A steering actuator bends an articulated carrier at its middle joint. Its fixed end needs something to push against, across the front frame.

- Two steel frame rails, each 40 mm wide with 4.5 mm corner radii, centred 278 mm either side of the centreline. Their tops are level.
- The actuator's bracket stands on this part, 60 mm above the rails' tops and 110 mm to the right of the centreline.
- The actuator pushes and pulls fore and aft, 70 mm above the rails' tops: 6 kN in use, 11 kN when a wheel strikes something and its relief valves open.
- A hood damper's bracket goes on the front face, with up to 1.5 kN.
- Under a hood, damp and dusty. 20 a year.

The 11 kN shock sizes it. The force stands 168 mm from one rail's centre and 388 mm from the other's, so the bending is 11 x 168 x 388 / 556 = 1.29 kN m, fore and aft.

Tube of 60 x 40 x 3 mm, standing on its narrow side, brings the bracket to the right height without packing. Across its 40 mm width the section modulus is about 6.9 cm³, so the stress is 188 MPa. That is just over half the yield of S355. The force also acts 40 mm above the tube's middle and twists it; a closed section takes that at about 24 MPa of shear, where an open channel would wind up.

I cut it square at 578 mm. The ends then stop 9 mm short of the rails' outer faces, with flat rail beyond them for the weld.

CAD program (OpenSCAD, mm):

```openscad
// Anchor beam.
//
// x runs to the right from the middle of its left end, z is up. The frame's centreline is at x = 289, the rails' tops at z = -30.

$fn = 96;

rail_w = 40;
rail_h = 60;
rail_wall = 3;
rail_r = 4.5;
frame_half = 298;

length = 2 * (frame_half - 2 * rail_r);

module rounded_rectangle(w, h, r) {
    offset(r = r)
        square([w - 2 * r, h - 2 * r], center = true);
}

// A length of hollow section along x.
module tube(w, h, wall, r, length) {
    rotate([90, 0, 90])
        linear_extrude(height = length)
            difference() {
                rounded_rectangle(w, h, r);
                rounded_rectangle(w - 2 * wall, h - 2 * wall, r - wall);
            }
}

tube(rail_w, rail_h, rail_wall, rail_r, length);
```
